Three identical supports carry the deck of a small robot arm above its foot ring. We need 900 a year.

From the vertical turning axis and the bench: the ring's top is at 4 mm, with a band from 42.5 to 52.5 mm out. Two M4 cap screws, 47.5 mm out and 14.5 mm to each side, go down into nuts in the ring; 6.4 mm of your part belongs under their heads. The deck's underside is at 40 mm and its edge 34.5 mm out. Two M3 screws come down through it, 25 mm out and 14 mm to each side, with lock nuts under your part and 7 mm to clamp.

A motor stands beside two of the supports, its flank 21.2 mm from the axis, so stay outside that. Each support takes 30 N up or down. A key must reach the M4 screws from outside, and a spanner the lock nuts from below. Dry indoor use.

The screws at the top sit 22.5 mm further in than those at the bottom, so the leg is a slanting strut with a toe outward and a flange inward. The flange ends 21.5 mm from the axis, 0.3 mm clear of the motor.

It is PLA, printed on its side. The strands then run from foot to deck and the slanted profile needs no support; only one of the two screw pockets does.

The leg is 38 mm wide. Two rounded pockets, open outward and upward, make room for the M4 heads and a key, and leave a full-depth rib 20.6 mm wide between them. Taking that rib alone, at least 7.8 mm thick, 30 N × 22.5 mm = 0.68 N m gives about 3 MPa, which is little for PLA along its strands.

The part in CadQuery (millimetres):

```python
"""Leg."""

import cadquery as cq

m3_clear = 3.4
m4_clear = 4.3
foot_r = 52.5
foot_w = 10
foot_t = 4
leg_w = 38
leg_toe = 6.4
leg_flange_t = 7
leg_flange_r = 21.5
leg_pocket_r = 4.2
foot_screw, deck_screw = (47.5, 14.5), (25, 14)  # out from the axis, and to each side
deck_z = 40
deck_r = 34.5

toe_z, flange_z = foot_t + leg_toe, deck_z - leg_flange_t
profile = [(foot_r - foot_w, foot_t), (foot_r, foot_t), (foot_r, toe_z), (foot_r - 1.5, toe_z), (deck_r, deck_z),
           (leg_flange_r, deck_z), (leg_flange_r, flange_z), (deck_r - foot_w / 2, flange_z)]
leg = cq.Workplane("XZ").polyline(profile).close().extrude(leg_w / 2, both=True)

pockets = (  # room for the foot screw's head
    cq.Workplane("XY", origin=(0, 0, toe_z))
    .pushPoints([(foot_screw[0] + foot_w / 2, side * (foot_screw[1] + foot_w / 2)) for side in (-1, 1)])
    .rect(foot_w + 2 * leg_pocket_r, foot_w + 2 * leg_pocket_r)
    .extrude(deck_z)
    .edges("|Z")
    .fillet(leg_pocket_r)
)
foot_holes = (
    cq.Workplane("XY", origin=(0, 0, toe_z))
    .pushPoints([(foot_screw[0], side * foot_screw[1]) for side in (-1, 1)])
    .circle(m4_clear / 2)
    .extrude(-leg_toe)
)
deck_holes = (
    cq.Workplane("XY", origin=(0, 0, deck_z))
    .pushPoints([(deck_screw[0], side * deck_screw[1]) for side in (-1, 1)])
    .circle(m3_clear / 2)
    .extrude(-leg_flange_t)
)

result = leg.cut(pockets).cut(foot_holes).cut(deck_holes)
```
